This is the floor of a small quadcopter's hub; 30 a year, at low cost. Datum: hub centre, x right, y rearward.

- Four arms lie on the diagonals. Each has two 2 mm uprights with a tab 12 mm long and 2 mm high, its tip chamfered 0.4 mm. Tabs are centred 53.5 mm out and 15.5 mm either side of the arm's line, turned 2.5° so that the pair closes outward. They must stay in unaided.
- M3 screws pass at (±42, ±12.5), (0, ±22), (±27.5, ±27.5), and 43 mm out on both axes.
- A 12 mm wide speed controller is tied down 57 mm out on each arm, by a 2.5 x 1 mm tie.
- Battery leads, 4.4 mm thick, rise at (±3.6, 56).

Each tab pulls outward with 7.5 N. A landing puts 60 N on the leg ends below, at (±25, ±36), at worst all on one side's two.

The plate is flat, and every interface is a hole, a slot or its plain face, so it is routed from 2 mm phenolic laminate in one set-up. The sheet is cheap and as thick as the tabs are high.

The tab slots are 11.94 mm long, 0.06 mm less than the tabs, so the arms press in and stay. Cutter reliefs lie in the long sides and leave the ends whole. There 7.5 N on 2 x 1.6 mm is 2.3 MPa.

Four triangular windows save mass. Between them runs a cross of 10 mm spokes, which leaves 3.4 mm of sheet on each side of the holes at (0, ±22). The windows end well inside the leg ends, so a landing meets solid sheet.

The sides curve in to 48.3 mm from the centre, which keeps the rear edge clear of the battery leads. Two 4.5 x 2 mm slots on each arm, 13 mm apart, take the controller's tie.

The model, in CadQuery:

```python
"""Bottom plate."""

import math
import cadquery as cq

SIDES = (1, -1)
ARM_ANGLES = (45, 135, 225, 315)  # rear right, rear left, front left, front right
SHEET = 2  # as measured on the batch
M3_HOLE = 3.2
HUB_CORNER_R, HUB_CORNER_W = 64.5, 34
HUB_WAIST = 48.3
POST_R = 43
HUB_SPOKE, HUB_WINDOW_REACH, HUB_WINDOW_R = 10, 41, 2
WEB_Y, WEB_TOE = 15, 2.5  # middle plane at the hub's corner, and its angle to the arm
HUB_TAB = (53.5, 12)
TAB_GRIP = 0.06  # a tab is pressed in between the square ends of its slot
SLOT_W = SHEET + 0.04
SLOT_RELIEF_R = 0.65
EAR_AT = (42, 12.5)
MID_EAR_Y = 22
GEAR_BOLTS = [(sx * EAR_AT[0], sy * EAR_AT[1]) for sx in SIDES for sy in SIDES]  # these four alone hold the landing gear's mount under the plate
TRAY_BOLTS = [(0, sy * MID_EAR_Y) for sy in SIDES]  # these hold the radio receiver's tray on top of the plate
ESC = (23, 12, 5)
TIE_T = 1
ESC_TIE_X, TIE_SLOT = 57, (4.5, 2)
CARRIER_PITCH = 55
CARRIER_BOLTS = [(sx * CARRIER_PITCH / 2, sy * CARRIER_PITCH / 2) for sx in SIDES for sy in SIDES]


def turned(angle, x, y):
    c, s = math.cos(math.radians(angle)), math.sin(math.radians(angle))
    return x * c - y * s, x * s + y * c


def web_place(side, x):
    """A point of a web's middle plane, in the arm's plan."""
    corner = cq.Location((HUB_CORNER_R, side * WEB_Y, 0), (0, 0, 1), -side * WEB_TOE)
    return corner * cq.Location((x - HUB_CORNER_R, 0, 0))


def hub_shape(corner_r, corner_w, waist):
    """Four straight corners joined by concave sides."""
    shape = cq.Workplane("XY").moveTo(*turned(ARM_ANGLES[0], corner_r, -corner_w / 2))
    for a in ARM_ANGLES:
        shape = shape.lineTo(*turned(a, corner_r, corner_w / 2))
        shape = shape.threePointArc(turned(a + 45, waist, 0), turned(a + 90, corner_r, -corner_w / 2))
    return shape.close().extrude(SHEET)


def tab_slot(length):
    """Its reliefs lie in the long sides, so that both ends stay whole."""
    x, y, r = length / 2, SLOT_W / 2, SLOT_RELIEF_R
    return (
        cq.Workplane("XY")
        .moveTo(x, -y)
        .lineTo(x, y)
        .threePointArc((x - r, y + r), (x - 2 * r, y))
        .lineTo(-x + 2 * r, y)
        .threePointArc((-x + r, y + r), (-x, y))
        .lineTo(-x, -y)
        .threePointArc((-x + r, -y - r), (-x + 2 * r, -y))
        .lineTo(x - 2 * r, -y)
        .threePointArc((x - r, -y - r), (x, -y))
        .close()
        .extrude(SHEET)
    )


def hub_blank(slot_length):
    """The outline, the slots for the arm webs' tabs, and the four M3 holes on the axes."""
    blank, slot = hub_shape(HUB_CORNER_R, HUB_CORNER_W, HUB_WAIST), tab_slot(slot_length).val()
    for a in ARM_ANGLES:
        arm = cq.Location((0, 0, 0), (0, 0, 1), a)
        for s in SIDES:
            blank = blank.cut(cq.Workplane(obj=slot.moved(arm * web_place(s, HUB_TAB[0]))))
    return blank.polarArray(POST_R, 0, 360, 4).circle(M3_HOLE / 2).cutThruAll()


plate, near, far = hub_blank(HUB_TAB[1] - TAB_GRIP), HUB_SPOKE / 2, HUB_WINDOW_REACH - HUB_SPOKE / 2
window = (
    cq.Workplane("XY")
    .polyline([(near, near), (far, near), (near, far)])
    .close()
    .extrude(SHEET)
    .edges("|Z")
    .fillet(HUB_WINDOW_R)
)
tie_slots = (
    cq.Workplane("XY")
    .pushPoints([(ESC_TIE_X, s * (ESC[1] + TIE_T) / 2) for s in SIDES])
    .slot2D(*TIE_SLOT)
    .extrude(SHEET)
)
for a in ARM_ANGLES:
    plate = plate.cut(window.rotate((0, 0, 0), (0, 0, 1), a - ARM_ANGLES[0]))
    plate = plate.cut(tie_slots.rotate((0, 0, 0), (0, 0, 1), a))
plate = plate.pushPoints(GEAR_BOLTS + TRAY_BOLTS + CARRIER_BOLTS).circle(M3_HOLE / 2).cutThruAll()

result = plate
```
